- Closes the back of a tower of five disc writers and carries its fan. Datum: lower left corner of the tower's back, 176 wide and 223 high.
- Fixing: M3 nuts behind the panel at x = 8 and 168, z = 10, 123.7, 144.3 and 213. The same screws hold the side shells.
- Fan: 80 x 80 x 25 mm, 75 g, inside, in the middle of the back. Its 35 mm hub and four 4 mm struts, upright and level, lie against the panel. Its holes lie on a 71.5 mm square and take 5 mm self-cutting countersunk screws from outside.
- It blows outward, about 19 m³/h, to cool 90 W.
- Fingers must stay out of the blades; hirers will touch it.
- It comes off whenever a writer is changed, and is seen from behind.
- 150 a year, with no budget for tools.

Without a tool budget, the finger guard should be part of the panel, so one laser-cut sheet does everything. It is 1 mm steel, flat, black powder coated, 174 x 222.4 mm with 2 mm corners. That keeps its edges just inside the tower's.

The panel has three rings of slots, each 5 mm wide, too narrow for a finger. Four 8 mm spokes tie the rings together, toward the fan's screws. The slots measure about 1,800 mm², but the fan's hub covers the inner ring and its struts cross the other two. About 1,300 mm² stays open, so 19 m³/h passes at roughly 4 m/s.

The fan's four holes are 5.2 mm, drilled and countersunk to 6.7 mm after the laser. The countersink is 0.75 mm deep and so stays within the sheet. The fan's screw heads lie flush.

Eight 3.4 mm holes take the M3 screws. With these out, the back comes away with its fan.

CAD program (build123d, mm):

```python
"""Tower back. Carries the fan that draws air in at the bezels, over the writers and out.
x and z start at the datum, with left as seen from the tower's front; the outside face lies at y = 585."""

from build123d import *

FRONT = (0, -1, 0)
REAR = (0, 1, 0)
BELOW = (Align.CENTER, Align.CENTER, Align.MAX)
THIN = 1
CLEAR = {2: 2.4, 2.5: 2.9, 3: 3.4, 4: 4.5, 5: 5.5}  # ISO 273 clearance holes
BASE_D = 585
INSET = 8  # screws from the tower's sides
FAN_SIDE = 80
FAN_BOLTS = 71.5
FAN_HOLE, FAN_SINK_D = 5.2, 6.7  # for the fans' countersunk screws
GRILLE_R, GRILLE_SLOT, GRILLE_SPOKE = (17, 26.5, 36), 5, 8
TOWER_W = 176
TOWER_H = 223
SEAM_Z = 134
SHELL_SCREW_END = 10
TOWER_FAN_AT = (TOWER_W / 2, TOWER_H / 2)


def grid(centre, pitch):
    """The four corners of a rectangle of holes."""
    return [(centre[0] + i * pitch[0] / 2, centre[1] + j * pitch[1] / 2) for i in (-1, 1) for j in (-1, 1)]


def seats(way, points, frame=Location()):
    """Places on a face that looks that way."""
    return [frame * Location(Plane(Vector(point), z_dir=way)) for point in points]


def bore(d, depth, way, points, mouth=0):
    """Holes into a face that looks that way; mouth is the diameter of a 90 degree countersink."""
    with Locations(*seats(way, points)):
        Cylinder(d / 2, depth, align=BELOW, mode=Mode.SUBTRACT)
        if mouth:
            Cone(d / 2, mouth / 2, (mouth - d) / 2, align=BELOW, mode=Mode.SUBTRACT)


SHELLS = {"lower": (0, SEAM_Z - 0.3), "upper": (SEAM_Z + 0.3, TOWER_H)}
SHELL_SCREW_Z = [z for low, high in SHELLS.values() for z in (low + SHELL_SCREW_END, high - SHELL_SCREW_END)]
TOWER_FAN_SCREWS = [(x, BASE_D, z) for x, z in grid(TOWER_FAN_AT, (FAN_BOLTS, FAN_BOLTS))]


def fan_grille(plane, middle):
    """Three rings of slots between four spokes."""
    with BuildSketch(plane) as grille:
        with Locations(middle):
            for r in reversed(GRILLE_R):
                Circle(r)
                Circle(r - GRILLE_SLOT, mode=Mode.SUBTRACT)
            for turn in (45, -45):
                Rectangle(FAN_SIDE, GRILLE_SPOKE, rotation=turn, mode=Mode.SUBTRACT)
    return grille.sketch


outside = Plane.XZ.offset(-BASE_D)
with BuildPart() as back:
    with BuildSketch(outside):
        with Locations((TOWER_W / 2, TOWER_H / 2)):
            RectangleRounded(TOWER_W - 2, TOWER_H - 0.6, 2)
    extrude(amount=THIN)
    extrude(fan_grille(outside, TOWER_FAN_AT), amount=THIN, dir=FRONT, mode=Mode.SUBTRACT)
    bore(FAN_HOLE, THIN, REAR, TOWER_FAN_SCREWS, FAN_SINK_D)
    bore(CLEAR[3], THIN, REAR, [(x, BASE_D, z) for x in (INSET, TOWER_W - INSET) for z in SHELL_SCREW_Z])

result = back.part
```
